- Job: hinge pin at either end of a push rod that bends a walking robot's knee. One design should serve both ends.
- Rod eye: 8 mm wide, with an 8 mm composite bush whose maker asks for a ground f7 shaft.
- Upper end: the pin is held on one side only, in an 8 mm steel crank, 0.5 mm from the rod.
- Lower end: the pin spans a fork 20 mm wide over its cheeks, with an 8.4 mm gap for the rod, and mustn't stand out of it.
- Force: up to 2,560 N, reversing with each step; the eye swings by about 108°.
- No access for greasing.

With four legs to a robot and 60 robots a year, that makes 480 pins.

The fork sets the length. Twenty millimetres fills it flush, and the upper end needs only 8 + 0.5 + 8 = 16.5 mm, so the same pin serves there with 3.5 mm to spare.

The crank end is the hard case, as the pin is a cantilever. The rod's middle lies 4.5 mm from the crank's face: 2,560 × 4.5 / 50 mm³ = 231 MPa. Hardened 42CrMo4 takes that, and its hard skin spares the dry bush.

The pin is turned, hardened and ground to 7.98 mm, inside f7. It has no head, groove or flat: the crank is bored 0.02 mm under it for a press fit, and the fork 0.02 mm over for glue. Chamfers of 0.5 mm at both ends lead it into bush and bores.

The model, in CadQuery:

```python
"""Rod pin."""

import cadquery as cq

LEAD = 0.5
ROD_PIN = (7.98, 20)

result = (
    cq.Workplane("XY")
    .circle(ROD_PIN[0] / 2)
    .extrude(ROD_PIN[1])
    .faces("<Z or >Z")
    .edges()
    .chamfer(LEAD)
)
```
